Along the leading edge of an unmanned aircraft's wing, the upper and lower skins, both 0.6 mm aluminium, meet edge to edge with a gap of about half a millimetre; this piece joins them from inside over a panel 2,671 mm long. From the underside to the top, the skins' outside radius there is 100 mm, then 16 mm round the tip, then 80 mm, and the ribs are relieved to make room behind the skins. The wing's twist passes about 2 N/mm of shear across the joint, the wing lives outdoors from -20 to 45 °C, and 24 are used a year.

Rivets would spoil the smooth leading edge, so the joint is a bonded lap. I use the skins' own alloy and thickness, 6061-T6 of 0.6 mm: it is as strong as what it joins and grows with it. It is cut as a long strip, pressed to the nose's shape on a 3 m press brake, with a round-nosed punch in a rubber die, and anodised for the bond. Bending rolls would not do: to fit the tip's inside radius of 14.7 mm, the top roll would be under 30 mm thick, and would bow over such a length.

The outside lies 0.7 mm inside the wing's surface, which is one skin and 0.1 mm of epoxy. It laps the lower skin by about 36 mm and the upper one by about 27. Even the shorter lap sees only 2 / 27 = 0.07 MPa, so strength does not set the width. The curve does. Both edges run past the tight 16 mm radius onto the gentler curves, where thin sheet lies down flat and does not spring away as the epoxy sets. The strap weighs under 0.3 kg.

CAD program (CadQuery, mm):

```python
"""Nose strap."""

import math
import cadquery as cq


def polar(radius, degrees):
    return cq.Vector(radius * math.cos(math.radians(degrees)), radius * math.sin(math.radians(degrees)))


FLAT, BOND = 2, 0.1  # between two bends of a skin; the epoxy under it
SPAN = 6600
WING_SKIN = 0.6
WING_ARCS = [(800, 7), FLAT, (100, 18), FLAT, (16, 97), FLAT, (80, 30), FLAT, (210, 20), FLAT, (660, 26)]  # from the underside round the nose
NOSE_STRAP = (15, 134)
RIB_INSET = WING_SKIN + BOND
BOOM_X = 610
KEEL_T = 12
TIP_T = 12
PANEL_X = (BOOM_X + KEEL_T / 2 + 1, SPAN / 2 - TIP_T)


def contour(start, heading, steps, inset=0):
    """Points of each edge of a path of flats (length) and clockwise arcs (outer radius, degrees), moved inward by inset."""
    here, edges = cq.Vector(start) + polar(inset, heading - 90), []
    for step in steps:
        if isinstance(step, tuple):
            radius, turn = step[0] - inset, step[1]
            centre = here - polar(radius, heading + 90)
            edges.append((here, *(centre + polar(radius, heading + 90 - turn * f) for f in (0.5, 1))))
            heading -= turn
        else:
            edges.append((here, here + polar(step, heading)))
        here = edges[-1][-1]
    return edges


def stretch(path, begin, end):
    """The part of a path between two angles through which it has turned."""
    (start, heading, steps), angle, before, kept = path, 0, [], []
    for step in steps:
        if isinstance(step, tuple):
            enters, leaves = (min(max(a - angle, 0), step[1]) for a in (begin, end))
            before += [(step[0], enters)] * (enters > 0)
            kept += [(step[0], leaves - enters)] * (leaves > enters)
            angle += step[1]
        elif angle <= end:
            (before if angle < begin else kept).append(step)
    return contour(start, heading, before)[-1][-1] if before else start, heading - begin, kept


def strip(plane, path, thickness, inset=0):
    """The section of a sheet whose outside follows a path."""
    outer, inner = contour(*path, inset), contour(*path, inset + thickness)
    back = [edge[::-1] for edge in reversed(inner)]
    start = outer[0][0]
    section = cq.Workplane(plane).moveTo(start.x, start.y)
    for _, *via, end in [*outer, (outer[-1][-1], back[0][0]), *back]:
        section = section.threePointArc(*via, end) if via else section.lineTo(end.x, end.y)
    return section.close()


# the nose is foremost where the skin has turned upright
WING_FLAT = -stretch(((0, 0), 180, WING_ARCS), 90, 90)[0].x
PANEL = (WING_FLAT, 0), 180, WING_ARCS
PANEL_LENGTH = PANEL_X[1] - PANEL_X[0]

result = strip("YZ", stretch(PANEL, *NOSE_STRAP), WING_SKIN, RIB_INSET).extrude(PANEL_LENGTH / 2, both=True)
```
